- This part covers the rear length of a gait trainer's leg.
- Datum: the rear end of the leg's front cover; lengths to the rear, heights from the floor.
- Leg: a box 80 mm wide, from 135 to 175 mm high. It has M4 threads in both flanks at mid-height, 50, 270 and 510 mm back.
- The front cover is painted grey (#8f9195) and 84 mm wide outside, its top at 180 mm and its lower edge at 78 mm. The two should look like one surface.
- A castor turns under the leg about a point 400 mm back and sweeps a radius of 92 mm; its wheel is 100 mm high, and its fork reaches up to 117 mm.
- A frame tube comes down onto the leg, its front face 575 mm back. A cross tube runs under the leg, from 95 to 135 mm high, its front face 555 mm back.
- Wiped with disinfectant, knocked by shoes. 60 a year.

A plain channel turned upside down covers top and flanks in one piece and can be lowered over the leg. At 60 a year I bend it hot over a form from 2 mm ABS sheet in a stock grey; no mould is needed, and plastic needs no earth lead. Left white, it would not look like one surface with the grey front cover, and a stock grey only comes near. So after bending, the outside and the edges are sprayed in the front cover's grey, #8f9195, and in its gloss, with a two-pack polyurethane paint for plastics. This hardens without an oven, which the ABS would not stand, and bears wiping with disinfectant. Where a shoe scratches it, grey shows and not white. Sheet coloured right through to match would save the painting, but 60 caps take only about 20 kg a year, too little to have a colour made.

The 2 mm sheet lies directly on the leg's flanks, which makes it 84 mm wide outside and flush with the front cover. The top is at 180 mm, the lower edge at 78 mm, and the upper corners have a 4 mm outer radius. It starts 1 mm behind the front cover and ends at 550 mm, 5 mm short of the cross tube under the leg and 25 mm short of the frame tube on top of it.

Over the castor each flank is cut out from 308 to 492 mm, up to a height of 120 mm, so the wheel can turn right round. Above the cut-out the flank still laps the whole leg. Three 4.5 mm holes a side match the leg's threads.

CAD program (CadQuery, mm):

```python
"""Leg cap. x = 0 in the middle of the leg, y to the rear, z up from the floor; the front cover ends at y = 390."""

import cadquery as cq

CLEAR = {3: 3.4, 4: 4.5, 5: 5.5, 6: 6.6, 8: 9, 10: 11, 12: 13.5}  # ISO 273 medium clearance holes

LEG_Z = 155
LEG_TUBE = (80, 40, 2)  # width, height and wall of the leg
CASTOR_Y = (-452, 790)
CASTOR_SWEEP = 92
COVER_T, COVER_LOW, COVER_TOP, COVER_END, ARCH_Z = 2, 78, 180, 390, 120
CAP_SCREWS_Y = (440, 660, 900)
CAP_END = 940


def channel(width, top, radius):
    """A block as long as the cap, with its upper long edges rounded."""
    return (
        cq.Workplane("XY", origin=(0, COVER_END + 1, COVER_LOW))
        .box(width, CAP_END - COVER_END - 1, top - COVER_LOW, centered=(True, False, False))
        .edges("|Y and >Z")
        .fillet(radius)
    )


castor_arch = (
    cq.Workplane("YZ")
    .center(CASTOR_Y[1], (COVER_LOW + ARCH_Z) / 2)
    .rect(2 * CASTOR_SWEEP, ARCH_Z - COVER_LOW)
    .extrude(LEG_TUBE[0], both=True)
    .edges("|X and >Z")
    .fillet(10)
)

screw_holes = (
    cq.Workplane("YZ")
    .pushPoints([(y, LEG_Z) for y in CAP_SCREWS_Y])
    .circle(CLEAR[4] / 2)
    .extrude(LEG_TUBE[0], both=True)
)

# stock grey ABS, painted #8f9195 like the front cover
cap = (
    channel(LEG_TUBE[0] + 2 * COVER_T, COVER_TOP, 2 * COVER_T)
    .cut(channel(LEG_TUBE[0], COVER_TOP - COVER_T, COVER_T))
    .cut(castor_arch)
    .cut(screw_holes)
)

result = cap
```
